The innermost tube of a U-shaped heat exchanger carries water at 0.5 MPa and 60 °C through an acid bath and must pass heat well; 1,000 are needed a year. It lies in one plane and is symmetrical about the U's centreline, with depths taken from the lower faces of the two headers: it enters each PFA header's 3.3 mm hole 131 mm from the centreline, parallel to it, and is fused at the hole's far end, 28 mm above. On each side it crosses two 4 mm plates, at depth 304 mm and 114.9 mm out, leaning 6° inwards, and at depth 459.4 mm and 85.2 mm out, leaning 17°, then a fifth plate on the centreline at depth 571.5 mm, at right angles to it; the plates hold themselves on this tube by tight 3.1 mm holes.

Fusing into the header and standing the acids both call for PFA. The tube is extruded stock, cut to about 1,290 mm and laid to its curve.

An outside diameter of 3.2 mm slides into the 3.3 mm header holes and is 0.1 mm tight in the plates. The wall is only 0.3 mm, because plastic conducts poorly. It still holds the pressure at 0.5 × 2.9 / (2 × 0.3) = 2.4 MPa.

Each end stands 2 mm past the header's far face. That length melts down and fills the clearance round the tube.

Two bends join each crossing to the next, twelve in all, with at least 4 mm of straight tube to each side of a plate's middle so that no bend sits in a tight hole. The sharpest pair, next to the fifth plate, has a 42 mm radius, or 13 diameters.

The model, in OpenSCAD:

```openscad
// Tube A1.

$fn = 96;

TUBE_D = 3.2;  // sized to 0.05 either way
TUBE_WALL = 0.3;
ROWS = "ABCDEF";
RINGS = len(ROWS) - 1;
PLACE = 1;  // in row A
PORT_SPACING = 300;
STRAIGHT = 4;  // to each side of a spacer
WIDEST_BEND = 2000;
BEND_SAG = 0.01;  // of a bend's facets
PACKED = 3.8;  // leaves a web between the header's drilled holes

// Stations: x, y, heading, turn, pitch
HEADER = [0, PORT_SPACING / 2, 0, 0, PACKED];
LEG = [-311, 143, 6, 14, 5.8];
BEND = [-488, 111, 17, 48, 7.7];
APEX = [-625, 0, 90, 90, 10.7];
SPANS = [[HEADER, LEG, 0.27, 0.2], [LEG, BEND, 0.27, 0.2], [BEND, APEX, 0.345, 0.19]];
FACE_Z = 28;
STAND_OUT = 2;  // of each tube's end, drawn unmelted: it runs down and fills its hole's clearance over 3 deep

// Where the tube crosses a station: outward of the bundle's middle.
function hole(station) = (PLACE - 1 - RINGS) * station[4];

// Point and direction of the tube at a station.
function point(station) =
    [station.x, station.y] + hole(station) * left(station[3]);
function way(station) = [-cos(station[2]), -sin(station[2])];

function left(heading) = [-sin(heading), cos(heading)];
function chord(span) = norm(point(span[1]) - point(span[0]));
function reversed(list) = [for (i = [len(list) - 1 : -1 : 0]) list[i]];

// The tube's corners, from its first end to its last.
first = point(HEADER) + [FACE_Z + STAND_OUT, 0];
half_corners = [
    first,
    for (span = SPANS) each [
        point(span[0]) + way(span[0]) * span[2] * chord(span),
        point(span[1]) - way(span[1]) * span[3] * chord(span)
    ]
];
half_tangents = [
    for (span = SPANS) each [
        span[2] * chord(span) - STRAIGHT,
        span[3] * chord(span) - STRAIGHT
    ]
];
corners = concat(half_corners, [for (p = reversed(half_corners)) [p.x, -p.y]]);
tangents = concat(half_tangents, reversed(half_tangents));

// Points and headings along the bend at corner i.
function bend(i) =
    let (
        to_corner = corners[i] - corners[i - 1],
        from_corner = corners[i + 1] - corners[i],
        way_in = to_corner / norm(to_corner),
        way_out = from_corner / norm(from_corner),
        heading = atan2(way_in.y, way_in.x),
        angle = atan2(way_in.x * way_out.y - way_in.y * way_out.x, way_in * way_out),
        half = tan(abs(angle) / 2),
        radius = min(floor(tangents[i - 1] / half), WIDEST_BEND),
        start = corners[i] - way_in * radius * half,
        steps = ceil(abs(angle) / (2 * acos(1 - BEND_SAG / radius)))
    )
    [
        for (k = [0 : steps])
            let (h = heading + angle * k / steps)
            [start + sign(angle) * radius * (left(heading) - left(h)), h]
    ];

tube_route = [
    [first, 180],
    for (i = [1 : len(corners) - 2]) each bend(i),
    [corners[len(corners) - 1], 0]
];

// Sweeps a ring along a route of points and headings.
module make_tube(route, d, wall) {
    n = $fn;
    last = len(route) - 1;

    points = [
        for (station = route, r = [d / 2, d / 2 - wall], k = [0 : n - 1])
            let (
                a = 360 * k / n,
                p = station[0] + left(station[1]) * r * cos(a)
            )
            [p.x, p.y, r * sin(a)]
    ];

    function outer(i, k) = 2 * n * i + k % n;
    function inner(i, k) = outer(i, k) + n;

    faces = [
        for (k = [0 : n - 1]) each [
            [outer(0, k), outer(0, k + 1), inner(0, k + 1), inner(0, k)],
            [outer(last, k), inner(last, k), inner(last, k + 1), outer(last, k + 1)]
        ],
        for (i = [0 : last - 1], k = [0 : n - 1]) each [
            [outer(i, k), outer(i + 1, k), outer(i + 1, k + 1), outer(i, k + 1)],
            [inner(i, k), inner(i, k + 1), inner(i + 1, k + 1), inner(i + 1, k)]
        ]
    ];

    polyhedron(points, faces, convexity = 6);
}

make_tube(tube_route, TUBE_D, TUBE_WALL);
```
